At the end of a drone's winch cord hangs a steel weight, 22 mm across, with a 16 mm bore 17 mm deep from below; the cord's knot fills the top 6 mm, and an M3 cross screw passes 5 mm above the weight's underside. This part hangs from the weight and carries a release hook. Measured from that underside and the cord's axis, the hook is a 3 mm plate that turns 30° on a 3 x 18 mm pin, 12 mm down and 4.5 to one side, and it holds a loop of 3 mm cord on the axis, 38 mm down. Shut, the hook's tail stands upright over the pin, 3 mm wide and 9 high; open, the hook's shoulder comes up against a roof 3.5 mm above the pin. A spring, 3.4 mm across and 11.5 long, pushes the hook's tail 6.4 mm above the pin. The loop carries 20 N, or 60 in a hard landing, and must come off when the hook swings back, and the whole must slide up into a 22.8 mm bore. Make 40 a year.

Slits, pockets and cross holes meet inside a small cylinder, so I print it in PA12. The pin bears on 14.4 x 3 = 43 mm² of nylon, and 60 N on the loop makes only about 1.5 MPa. It is loose in its 3.2 mm holes and ends 1 mm inside the body at each side, so it must be bonded in there from both ends, with no adhesive on the hook.

The body is 22 mm across like the weight and 44 mm long, and narrows over its lowest 4 mm. A 15.5 mm spigot, 10 mm high, enters the weight and leaves the knot its room. The cross screw goes through it.

The hook swings in a 3.6 mm slit, with 0.3 mm each side. The slit's roof is stepped: its upright face stops the tail when the hook is shut, and a pocket in that face holds the spring.

Across the slit runs a notch 7 mm wide and 14 deep, flared at the bottom. The loop lies in it on the hook. When the hook draws back, the notch's wall holds the loop still, and the loop slides off the toe.

CAD program (CadQuery, mm):

```python
"""Hook housing. The parcel's loop lies in the notch, shut in by the hook's toe; as the toe draws back, the notch's wall strips the loop off it."""

import cadquery as cq

m3 = 3
print_play = 0.25  # a side, where a printed piece goes into another
weight_d = 22
weight_bore = 16
weight_pin_z = 5
housing_l, housing_spigot_h, notch_w, notch_h = 44, 10, 7, 14
pivot_x = 4.5
pivot_drop = 12
pivot_d = 3
pivot_seat_d = pivot_d + 0.2
hook_t = 3
hook_play = 0.3
hook_tail_w = 3
hook_tail_h = 9
hook_roof = 3.5
spring_d = 3.4
spring_l = 11.5
spring_rise = 6.4

tail_x = pivot_x - hook_tail_w / 2

r, spigot_r, half = weight_d / 2, weight_bore / 2 - print_play, notch_w / 2
roof, tail_roof = hook_roof - pivot_drop, hook_tail_h + 0.5 - pivot_drop

housing = (
    cq.Workplane("XZ")
    .polyline([
        (0, -housing_l),
        (r - 2, -housing_l),
        (r, 4 - housing_l),
        (r, 0),
        (spigot_r, 0),
        (spigot_r, housing_spigot_h - 0.5),
        (spigot_r - 0.5, housing_spigot_h),
        (0, housing_spigot_h),
    ])
    .close()
    .revolve(360, (0, 0, 0), (0, 1, 0))
)

# slit for the hook
slit = (
    cq.Workplane("XZ")
    .polyline([(-r, -housing_l), (r, -housing_l), (r, tail_roof), (tail_x, tail_roof), (tail_x, roof), (-r, roof)])
    .close()
    .extrude(hook_t / 2 + hook_play, both=True)
)

# notch, with a lead-in
notch_plane = cq.Workplane("XZ", origin=(0, 0, -housing_l))
notch = notch_plane.slot2D(2 * notch_h, notch_w, 90).extrude(r, both=True)
lead_in = (
    notch_plane
    .polyline([(-half - 1.5, 0), (half + 1.5, 0), (half, 2), (-half, 2)])
    .close()
    .extrude(r, both=True)
)

spring_hole = (
    cq.Workplane("YZ", origin=(tail_x - spring_l, 0, spring_rise - pivot_drop))
    .circle(spring_d / 2 + 0.2)
    .extrude(weight_d)
)
pivot_hole = cq.Workplane("XZ").center(pivot_x, -pivot_drop).circle(pivot_seat_d / 2).extrude(weight_d, both=True)
pin_hole = cq.Workplane("XZ").center(0, weight_pin_z).circle(m3 / 2 + 0.15).extrude(weight_d, both=True)

result = (
    housing
    .cut(slit)
    .cut(notch)
    .cut(lead_in)
    .cut(spring_hole)
    .cut(pivot_hole)
    .cut(pin_hole)
)
```
